- Closes the front of a sweeping robot's roller tunnel, so that litter gets in under or through it but is not thrown back out.
- Tunnel: 342 wide inside. The lower edge of its front plate is 45 above the floor.
- Fixing line: four M4 threads in that plate, 53 above the floor, at 50 and 150 either side of the middle.
- Litter up to 12 high should pass freely; paper cups and leaves up to 45 high must push their way in at 1 m/s, by the robot's motion alone.
- Dry floors, grit, constant rubbing by litter.
- 200 a year, plus spares.

A stiff lip would push light litter along the floor, so this is 0.5 mm EPDM sheet, knife cut flat. It is 344 mm wide to cover the tunnel, and hangs from 61 mm down to 12 mm above the floor, the free height asked for.

Uncut, the sheet would lift as one curtain and let everything out beside the cup that lifted it. Twenty slits, 1 mm wide and 16 mm apart, leave fingers 15 mm wide (19.5 mm at the ends), so only those that are touched move. The slits run 33 mm up and stop 8 mm below the screw line. That leaves a whole band, 16 mm high, for a clamp strip.

With rubber of about 5 MPa a finger bends 20 mm under roughly 1.3 mN (3 × 5 × 0.156 / 33³ × 20), besides its weight. But a cup 75 mm long meets about five fingers, and must fold them through a right angle between its top and the plate's edge. A cup 40 mm high has 5 mm for that. A 1 mm sheet would take 5 × 5 × 1.25 × 1.57 / (2 × 5) = 4.9 mJ, and an empty cup of 5 g brings only 2.5 mJ at 1 m/s: it would be pushed along. At 0.5 mm the fold takes an eighth of that, 0.6 mJ, and lifting the fingers at most 0.2 mJ (five of 0.3 g, by 14 mm), so the cup gets in. One 43 mm high has 2 mm, and gets in too, for 1.5 + 0.2 = 1.7 mJ. The thin fingers wear sooner, and stop less of what the roller throws at them; the first robot must show whether they stop enough.

A cup 45 mm high does not get in: under an edge at 45 mm it leaves no room for folded rubber, however thin. So the flap misses the last 2 mm of the need, and no rubber flap on this plate can meet it. The lead engineer must choose: either 43 mm becomes the limit, or the plate's edge and its four threads move up by 5 mm, to 50 and 58 mm above the floor, and the fingers and slits grow by 5 mm with them. A cup 45 mm high would then have 5 mm to fold the fingers in, for the same 0.6 mJ. Four 4.5 mm holes take the screws. It is flat and symmetrical, so a worn one is quickly replaced.

The part in CadQuery (millimetres):

```python
"""Front flap. Slit into fingers up to its clamp strip.

Drawn lying flat: y is up and z forward on the robot, and the origin is the middle of the screw line, 53 above the floor.
"""

import cadquery as cq

TUNNEL_Z = 28
SKIRT_SCREW_Z = 36
SKIRT_XS = (-150, -50, 50, 150)
INLET_Z, FLAP_Z, FLAP_T, FINGER_W = 45, 12, 0.5, 16  # small litter passes under the front flap, and larger lifts its fingers, thin enough for an empty cup to fold
CLEAR = {3: 3.4, 4: 4.5, 5: 5.5, 6: 6.6}

low, slits = FLAP_Z - (INLET_Z + SKIRT_SCREW_Z - TUNNEL_Z), 20

result = (
    cq.Workplane("XY", origin=(0, (low + 8) / 2, 0))
    .box(SKIRT_XS[-1] - SKIRT_XS[0] + 2 * 22, 8 - low, FLAP_T, centered=(True, True, False))
    .edges("|Z")
    .fillet(2)
    .faces(">Z")
    .workplane(origin=(0, 0, 0))
    .pushPoints([(x, 0) for x in SKIRT_XS])
    .hole(CLEAR[4])
    .faces(">Z")
    .workplane(origin=(0, low, 0))
    .rarray(FINGER_W, 1, slits, 1)
    .slot2D(-2 * (low + 8), 1, 90)
    .cutThruAll()
)
```
